Meal flies outward from a sieve hoop under the base plate of a grain crusher, and this part turns it down into the bucket. Measured from the vertical axis and down from the plate's flat underside, the hoop is 182 mm across and 33 mm high; the floor below it is 186 mm across and ends at 34.5 mm. A screw's washer, just below the plate, reaches out to radius 103.7. Two floor arms, 18 mm wide, come up from below at 140° and 320°; their ends reach radius 107 and lie between 35.5 and 46.5 mm down. Everything must pass a lid opening of 240 mm and may hang 60 mm down. The part is fixed to the plate, sees only meal and dust, and is made 20,000 times a year.

A plain hoop does this job: DC01 strip, 1.2 mm thick, notched flat, cropped, rolled and butt-welded. That needs no deep drawing and wastes little sheet.

Its outside diameter of 212 mm leaves 14 mm to the opening all round. Inside, it clears the washer by 1.1 mm and leaves a ring 11.8 mm wide beside the floor for the meal to fall through. At 47 mm high, it ends 12.5 mm below the floor, so meal leaving the sieve sideways meets a wall first, except at the notches.

Two notches, 19 x 19 mm, are open at the lower edge, so the floor's arms can rise into them with 0.5 mm a side. Their corners are rounded. The seam lies at 180°, 40° from the nearer notch, so the weld doesn't meet a cut edge.

The part in CadQuery (millimetres):

```python
"""Deflector. z points up from its lower edge; the plate's underside is at z = 47."""

from math import degrees, radians
import cadquery as cq

BUTT = 0.2  # gap at a butt-welded seam
DEFLECTOR_R, DEFLECTOR_H, DEFLECTOR_T = 106, 47, 1.2
NOTCH_W, NOTCH_H, NOTCH_CORNER, HOLDER_ANGLES = 19, 19, 0.6, (140, 320)


def sector(r, t, angle, length, z, h):
    """A stretch of round wall, centred on angle and measured along the middle of the sheet."""
    span = degrees(length / (r - t / 2))
    return (
        cq.Workplane("XZ")
        .center(r - t / 2, z + h / 2)
        .rect(t, h)
        .revolve(span, (-(r - t / 2), 0, 0), (-(r - t / 2), 1, 0))
        .rotate((0, 0, 0), (0, 0, 1), angle - span / 2)
    )


def hoop(r, t, h, seam=180, gap=BUTT):
    """A rolled strip, with its butt seam at 180° unless told otherwise."""
    return sector(r, t, seam - 180, radians(360) * (r - t / 2) - gap, 0, h)


deflector = hoop(DEFLECTOR_R, DEFLECTOR_T, DEFLECTOR_H)
for angle in HOLDER_ANGLES:
    deflector = deflector.cut(sector(DEFLECTOR_R, DEFLECTOR_T, angle, NOTCH_W, 0, NOTCH_H))
deflector = (
    deflector.edges("%LINE")
    .edges(
        cq.selectors.BoxSelector(
            (-DEFLECTOR_R, -DEFLECTOR_R, NOTCH_H - 1),
            (DEFLECTOR_R, DEFLECTOR_R, NOTCH_H + 1),
        )
    )
    .fillet(NOTCH_CORNER)
)

result = deflector
```
